A 12 mm motor drives a lead screw through one pair of gears; yours is the small one, on the motor's shaft.

Heights are measured down from the underside of the plate that carries the motor.

- Shaft: 1.98 mm across, with a flat 0.8 mm from its centre. The flat runs from 2.15 mm down to the shaft's end, 5.25 mm down.
- Wheel: 41 teeth, module 0.3, 20 degrees, profile shift -0.3, 1.5 mm wide, 8.25 mm from the shaft's axis.
- In three drives of each product the wheel lies 3.5 to 5.0 mm down. In the fourth it lies 2.5 to 4.0 mm down. One pinion must serve all four.
- Two motor screws, with heads 3 mm across and 1.6 mm high, sit 4.75 mm from the axis.

Torque is 4 mN·m rated and 6.45 at the current limit, in both directions, at up to 7,200 rpm, in grease. We need 600 a year.

The centre distance fixes the count: 2 × 8.25 / 0.3 = 55 teeth, less 41 leaves 14. So few teeth would be undercut by the hob, which takes a shift of at least 0.18 to avoid. I use +0.3, which cancels the wheel's -0.3 and keeps the centres at 8.25 mm. Each tooth is made 0.03 mm thinner, for backlash.

The two wheel positions span 2.5 to 5.0 mm, so the pinion is 3 mm long and stands 0.25 mm past them at each end. At 4.98 mm over its tips it clears the screw heads by 0.76 mm sideways.

It is stainless steel 303, which turns cleanly; the blank is drilled, broached and then hobbed on its bore. The D-shaped bore is 2.0 mm, leaving 0.01 mm a side for retaining compound, while the flat carries the torque. About 0.8 mm of steel remains under the teeth. At the limit a tooth sees 6.45 / 2.1 = 3.1 N.

CAD program (CadQuery, mm):

```python
"""Pinion. z runs up from its lower end, which lies 5.25 mm below the underside of the motor's plate. PINION_Z gives its ends' heights in the whole product; only their difference counts here."""

import math
import cadquery as cq

MODULE = 0.3
PINION_TEETH = 14
SHIFT = 0.3
BACKLASH = 0.03
JOURNAL, FLAT = 2, 0.8  # the bore's diameter, and the distance of the shaft's flat from its centre
BOND = 0.02
PINION_Z = (105.25, 108.25)


def polar(r, angle):
    return r * math.cos(math.radians(angle)), r * math.sin(math.radians(angle))


def gear_outline(teeth, shift):
    pitch, angle = MODULE * teeth / 2, math.radians(20)
    base, (root, middle, tip) = pitch * math.cos(angle), (pitch + (shift + k) * MODULE for k in (-1.25, 0, 1))
    involute = lambda a: math.tan(a) - a
    half = lambda r: math.degrees(((math.pi / 2 + 2 * shift * math.tan(angle)) * MODULE - BACKLASH) / (2 * pitch) + involute(angle) - involute(math.acos(min(base / r, 1))))
    outline, step = cq.Workplane("XY"), 360 / teeth
    for k in range(teeth):
        up, down = ([polar(r, k * step + s * half(r)) for r in (root, middle, tip)] for s in (-1, 1))
        outline = outline.lineTo(*up[0]) if k else outline.moveTo(*up[0])
        outline = outline.threePointArc(up[1], up[2]).lineTo(*down[2]).threePointArc(down[1], down[0])
    return outline.close()


bore = (
    cq.Workplane("XY")
    .circle(JOURNAL / 2)
    .extrude(5)
    .cut(cq.Workplane("XY").box(2, 4, 5, centered=(False, True, False)).translate((FLAT + BOND, 0, 0)))
)

pinion = gear_outline(PINION_TEETH, SHIFT).extrude(PINION_Z[1] - PINION_Z[0]).cut(bore)

result = pinion
```
